Our rover carries a car audio amplifier upright on its nose. Keep light rain off the joint round its upper edge.

Seen from above, the amplifier is 272 mm wide and 51 mm deep, with both front corners cut off, 30 mm across by 23 mm deep. Its upright edges are rounded, to 2 mm at the back and 4 mm in front. Depths below its top:
- 28 mm: upper edge of the terminals, which stand out 4 mm at the back and whose leads run straight rearward;
- 38 mm: centres of the front cover's upper screws, which must stay reachable.

Behind it, only 3 mm away, is the end of a sheet-metal cable tunnel, whose top lies 9 mm below the amplifier's. The case gets warm, and its ribs further down need free air. Don't drill the case. One a year.

A shallow cap that follows the amplifier's outline covers the joint. The cut corners would need several folds and welds in sheet, and one cap can't pay for a mould, so it is powder-printed in PA12, dyed, and glued on without drilling.

The roof is 2 mm thick. The skirt comes down 16 mm: that covers the edge, yet ends 12 mm above the terminals and well clear of the cover's screws and the ribs.

The tight place is behind. Inside there is 0.5 mm of play to the case, and the rear wall is 1.6 mm thick, so it takes 2.1 of the 3 mm and leaves 0.9 mm to the tunnel. The outer top edge is rounded to 1.5 mm, which sheds water. Driven rain from the rear can still reach the terminals; the cap doesn't enclose them. Even in light rain, what runs down the rear wall drips on to them, since they stand out 4 mm from the case and the wall only 2.1; they need insulating boots before the rover goes out in the wet.

The part in OpenSCAD (millimetres):

```openscad
// Amplifier cap.

$fn = 96;

PRINT_PLAY = 0.25; // the cap has twice this on each side of the case

AMP_HALF = 136;
AMP_DEPTH = 51;
AMP_FACE_HALF = 106;
AMP_CHAMFER = 23;

BACK_RADIUS = 2;
FRONT_RADIUS = 4;

CAP_GROW = 2.1;
CAP_BOTTOM = -16;
CAP_TOP = 2;
TOP_FILLET = 1.5;

eps = 0.01;

// A round corner post, with its top edge rounded by fillet.
module post(radius, height, fillet = 0) {
    edge = fillet > 0
        ? [for (a = [0:5:90]) [radius - fillet + fillet * cos(a), height - fillet + fillet * sin(a)]]
        : [[radius, height]];
    rotate_extrude()
        polygon(concat([[0, 0], [radius, 0]], edge, [[0, height]]));
}

// The amplifier's plan, raised from z = 0; its back is at y = 0.
module amplifier(height, grow = 0, fillet = 0) {
    half = AMP_HALF + grow;
    face = AMP_FACE_HALF + grow / 3;
    depth = AMP_DEPTH + grow;
    slant = atan2(AMP_CHAMFER, half - face); // of the chamfer, from the front face

    hull()
        for (side = [-1, 1]) {
            translate([side * (half - BACK_RADIUS), grow - BACK_RADIUS, 0])
                post(BACK_RADIUS, height, fillet);
            translate([side * (half - FRONT_RADIUS),
                       AMP_CHAMFER - depth + FRONT_RADIUS * tan((90 - slant) / 2), 0])
                post(FRONT_RADIUS, height, fillet);
            translate([side * (face - FRONT_RADIUS * tan(slant / 2)), FRONT_RADIUS - depth, 0])
                post(FRONT_RADIUS, height, fillet);
        }
}

module cap() {
    difference() {
        translate([0, 0, CAP_BOTTOM])
            amplifier(CAP_TOP - CAP_BOTTOM, CAP_GROW, TOP_FILLET);
        translate([0, 0, CAP_BOTTOM - eps])
            amplifier(-CAP_BOTTOM + eps, 2 * PRINT_PLAY);
    }
}

cap();
```
